- Turns with a robot's wrist. It grips two 5 mm motor leads on the bending axis and carries the drum on which they wind.
- All distances are outward from the wrist's centre plane.
- Wrist: 52.05 mm bore, its floor at 34.5 mm, with a 47 mm opening in it. A bearing fills it from 37 to 44 mm; its inner ring doesn't turn with the wrist.
- A fixed sleeve with a 32 mm bore runs out through the bearing, from 37 mm, and surrounds this part.
- The drum sits on the end at 62 mm, in a 30.5 mm socket, with two M3 screws on a 22.5 mm circle.
- The leads run in a slit rubber insert, 8 mm long and 25.6 mm in diameter when free. It grips them when squeezed to 24 mm.
- Their plugs, 18 × 14 mm, must pass when the insert is out.
- Swings through 220°; light load, no lubricant.
- 300 a year.

The space is a shallow bore behind the bearing and a 32 mm tunnel through it. A turned nylon part fills it well. PA6 is kind to the leads, and would do no harm if it brushed the fixed sleeve.

A 51.6 mm flange, 2 mm thick, is bonded at the bottom of the wrist's bore and stops 0.5 mm short of the bearing. The 30 mm stem runs out to 62 mm with 1 mm of air all round.

A 52 mm flange would have only 0.05 mm of room in the wrist's bore. PA6 takes up water from the air and grows by about 0.6%, which is 0.3 mm on 52 mm, so such a flange wouldn't go in after it had lain in store. At 51.6 mm it grows to 51.91 mm, and still has 0.14 mm of room. A dry one can sit 0.2 mm off centre, which the air round the stem allows.

From the inside, a 24 mm bore takes the rubber insert. Beyond it, a milled way of 15 × 22 mm lets the plugs through. It is much narrower than the bore on two sides, which leaves ledges up to 4.5 mm wide for the insert to rest on.

The drum's M3 threads stand beside the long sides of the way, with 2.25 mm of nylon to the way and to the outside.

The part in OpenSCAD (millimetres):

```openscad
// Lead guide.

$fn = 96;

EPS = 0.01;
POINT = 0.3;  // a 118 degree drill's point, by its diameter

GUIDE_AT = 34.5;
BEARING_AT = 37;
BEARING = [40, 52, 7];

C = 0.5;  // lead-in on turned pieces

// it turns with the wrist inside the fixed sleeve, grips the motor leads and carries their drum
GUIDE_R = 15;
GUIDE_BORE = 24;
GUIDE_STEP = 43.5;
GUIDE_END = 62;

GUIDE_WAY = [15, 22];  // a plug passes; it lies across the wrist
GUIDE_WAY_R = 4;
GUIDE_SCREW_CIRCLE = 22.5;
GUIDE_FLANGE = BEARING[1] - 0.4;  // PA6 grows by 0.3 on this diameter in room air

// drum screws, M3
SCREW = 3;
SCREW_PITCH = 0.5;
SCREW_DEPTH = 9.5;

GUIDE_OUT = [
    [GUIDE_FLANGE / 2 - C, GUIDE_AT],
    [GUIDE_FLANGE / 2, GUIDE_AT + C],
    [GUIDE_FLANGE / 2, BEARING_AT - 0.5],
    [GUIDE_R, BEARING_AT - 0.5],
    [GUIDE_R, GUIDE_END - C],
    [GUIDE_R - C, GUIDE_END]
];
GUIDE_IN = [
    [GUIDE_BORE / 2 + C, GUIDE_AT],
    [GUIDE_BORE / 2, GUIDE_AT + C],
    [GUIDE_BORE / 2, GUIDE_STEP],
    [7, GUIDE_STEP],
    [7, GUIDE_END]
];

module lathe_body(outside, inside) {
    rotate_extrude()
        polygon(concat(outside, [for (i = [len(inside) - 1 : -1 : 0]) inside[i]]));
}

// A tapped hole down from the origin, with its drill's run-out and point.
module tapped(d, pitch, depth) {
    drill = d - pitch;
    drilled = depth + 3 * pitch;
    rotate_extrude()
        polygon([
            [0, -drilled - POINT * drill],
            [drill / 2, -drilled],
            [drill / 2, -depth],
            [d / 2, -depth],
            [d / 2, EPS],
            [0, EPS]
        ]);
}

module lead_way() {
    translate([0, 0, GUIDE_STEP - C])
        linear_extrude(GUIDE_END - GUIDE_STEP + 1)
            offset(r = GUIDE_WAY_R)
                square([GUIDE_WAY[0] - 2 * GUIDE_WAY_R, GUIDE_WAY[1] - 2 * GUIDE_WAY_R], center = true);
}

module drum_screws() {
    for (a = [0, 180])
        rotate([0, 0, a])
            translate([GUIDE_SCREW_CIRCLE / 2, 0, GUIDE_END])
                tapped(SCREW, SCREW_PITCH, SCREW_DEPTH);
}

difference() {
    lathe_body(GUIDE_OUT, GUIDE_IN);
    lead_way();
    drum_screws();
}
```
